- Leads the loose wires of a robot arm from a tunnel in its shoulder across to the shoulder's turning axis.
- Datum: the turning axis, x forward, y up, on the shoulder's flat seat.
- Tunnel mouth: 44 mm across at (-100, -148).
- The seat has M6 threads at (-133, -133), (-133, -163) and (-75, -166), and nothing to hold on to nearer the axis.
- The arm's hub turns about the axis through 250°. Its face lies 2 mm behind the seat's plane, and its wire opening is 126 mm across.
- A separate domed cover closes the outer side and must come off for work on the wires.
- The wires tug as the arm moves and need a point to be tied to.
- 120 a year.

The wires need a shallow dish that joins two round openings, so the outline is a band round two circles: 80 mm radius at the axis and 62 mm at the tunnel. A sand casting in A356 gives the dish, its thick rim and a tie post in one piece; milled from plate, most of the metal would become chips.

Both sides are faced, to 24 mm over all. The flat back then clears the turning hub by 2 mm, though only the tunnel end is held. The floor is 5 mm thick, with a 44 mm hole at the tunnel and a 120 mm hole at the axis, inside the hub's opening. The three M6 heads sit 1.5 mm into the floor. The rim is about 12 mm wide, enough for eight M4 threads for the cover. A 12 mm post between the openings takes the cable tie.

The model, in build123d:

```python
"""Cable duct."""

import math
from functools import cache
from build123d import *

SHOULDER_OUT, SHOULDER_UP = 100, 430
PITCH = {3: 0.5, 4: 0.7, 5: 0.8, 6: 1, 8: 1.25, 10: 1.5, 12: 1.75, 16: 2}  # ISO 261
CLEARANCE = {3: 3.4, 4: 4.5, 5: 5.5, 6: 6.6, 8: 9, 10: 11, 12: 13.5, 16: 18}  # ISO 273, medium, save that M16 has 17.5 there
COUNTERBORE = {3: 6.2, 4: 7.8, 5: 9.5, 6: 11, 8: 15, 10: 18, 12: 20}
STOCK = 3
DRAFT = 1.5
TUNNEL_UP = 282
TUNNEL_D = 44
DUCT_DEPTH = 24
DUCT_FLOOR = 5
DUCT_LOBES = [(0, 0, 80), (-110, -145, 62)]
DUCT_SCREWS = [(-133, -133), (-133, -163), (-75, -166)]
RIM = 12
HUB_MOUTH = 126
CUT = Mode.SUBTRACT
DOWNWARD = (Align.CENTER, Align.CENTER, Align.MAX)
WAYS = {"+X": (1, 0, 0), "-X": (-1, 0, 0), "+Y": (0, 1, 0), "-Y": (0, -1, 0), "+Z": (0, 0, 1), "-Z": (0, 0, -1)}
CENTRE = [(0, 0)]


def facing(way, x=0, y=0, z=0):
    """The plane through a point that looks along a way. Its first axis is x, or y if it looks along x."""
    return Plane((x, y, z), (0, 1, 0) if "X" in way else (1, 0, 0), WAYS[way])


def level(z):
    return Plane.XY.offset(z)


def spots(plane, points):
    return [plane.location * Pos(*p) for p in points]


def holes(plane, d, depth, points=CENTRE):
    with Locations(*spots(plane, points)):
        Cylinder(d / 2, depth, align=DOWNWARD, mode=CUT)


def tapped(plane, m, depth, points=CENTRE):
    """Blind threads, drilled three pitches deeper."""
    holes(plane, m, depth, points)
    holes(plane, m - PITCH[m], depth + 3 * PITCH[m], points)


def counterbored(plane, m, depth, points=CENTRE, sink=None):
    holes(plane, CLEARANCE[m], depth, points)
    holes(plane, COUNTERBORE[m], sink or m, points)


def outline(*points):
    """A face through corners (x, y), rounded where a radius follows."""
    face = Face(Wire.make_polygon([p[:2] for p in points]))
    for p in points:
        if len(p) > 2 and p[2]:
            face = face.fillet_2d(p[2], [face.vertices().sort_by_distance((*p[:2], 0))[0]])
    return face if face.normal_at().Z > 0 else -face


def lobed(lobes, inset=0):
    """A circle (x, y, r), or the outline of a band round two."""
    if len(lobes) == 1:
        return Face(Wire.make_circle(lobes[0][2] - inset, Plane(lobes[0][:2])))
    (a, ra), (b, rb) = [(Vector(x, y), r - inset) for x, y, r in lobes]
    way = (b - a).normalized()
    spread = math.degrees(math.acos((ra - rb) / (b - a).length))
    left, right = way.rotate(Axis.Z, spread), way.rotate(Axis.Z, -spread)
    return Face(Wire([Edge.make_three_point_arc(a + left * ra, a - way * ra, a + right * ra), Edge.make_line(a + right * ra, b + right * rb),
                      Edge.make_three_point_arc(b + right * rb, b + way * rb, b + left * rb), Edge.make_line(b + left * rb, a + left * ra)]))


def prism(plane, face, height, taper=0, mode=Mode.ADD):
    extrude(plane * face, amount=height, dir=plane.z_dir, taper=taper, mode=mode)


def turned(profile, plane=Plane.XY, mode=Mode.ADD):
    """Revolves corners (r, z) about a plane's normal."""
    revolve(plane * (Plane.XZ * outline(*profile)), Axis(plane.origin, plane.z_dir), mode=mode)


def faced(plane, d, points=CENTRE, stock=2 * STOCK):
    """Takes the casting's stock off a round face."""
    holes(plane.offset(stock), d, stock, points)


BAR_D = 12
TUNNEL_AT = (-SHOULDER_OUT, TUNNEL_UP - SHOULDER_UP)


def rim_screws(lobes, count):
    """Screws spaced evenly along the middle of a cover's rim."""
    path = lobed(lobes, RIM / 2).outer_wire()
    return [(round(p.X, 1), round(p.Y, 1)) for p in (path.position_at((k + 0.5) / count) for k in range(count))]


DUCT_RIM = rim_screws(DUCT_LOBES, 8)
DUCT_POST = (-48, -92)


@cache
def cable_duct_form():
    with BuildPart() as form:
        prism(level(-2), lobed(DUCT_LOBES, -0.5), DUCT_DEPTH + 4, DRAFT)
        with BuildPart(mode=CUT) as room:
            extrude(-(level(DUCT_DEPTH + 2) * lobed(DUCT_LOBES, RIM)), amount=DUCT_DEPTH + 2 - DUCT_FLOOR, taper=2)
            fillet(room.edges().group_by(Axis.Z)[0], 3)
        turned([(0, 2), (BAR_D / 2 + 0.5, 2), (BAR_D / 2 - 0.5, DUCT_DEPTH - 1, 2), (0, DUCT_DEPTH - 1)], facing("+Z", *DUCT_POST))
    return form.part


with BuildPart() as duct:
    add(cable_duct_form())
    faced(facing("-Z"), 600)
    faced(level(DUCT_DEPTH), 600)
    holes(level(DUCT_FLOOR), HUB_MOUTH - 6, DUCT_FLOOR)
    holes(level(DUCT_FLOOR), TUNNEL_D, DUCT_FLOOR, [TUNNEL_AT])
    counterbored(level(DUCT_DEPTH), 6, DUCT_DEPTH, DUCT_SCREWS, sink=DUCT_DEPTH - DUCT_FLOOR + 1.5)
    tapped(level(DUCT_DEPTH), 4, 8, DUCT_RIM)

result = duct.part
```
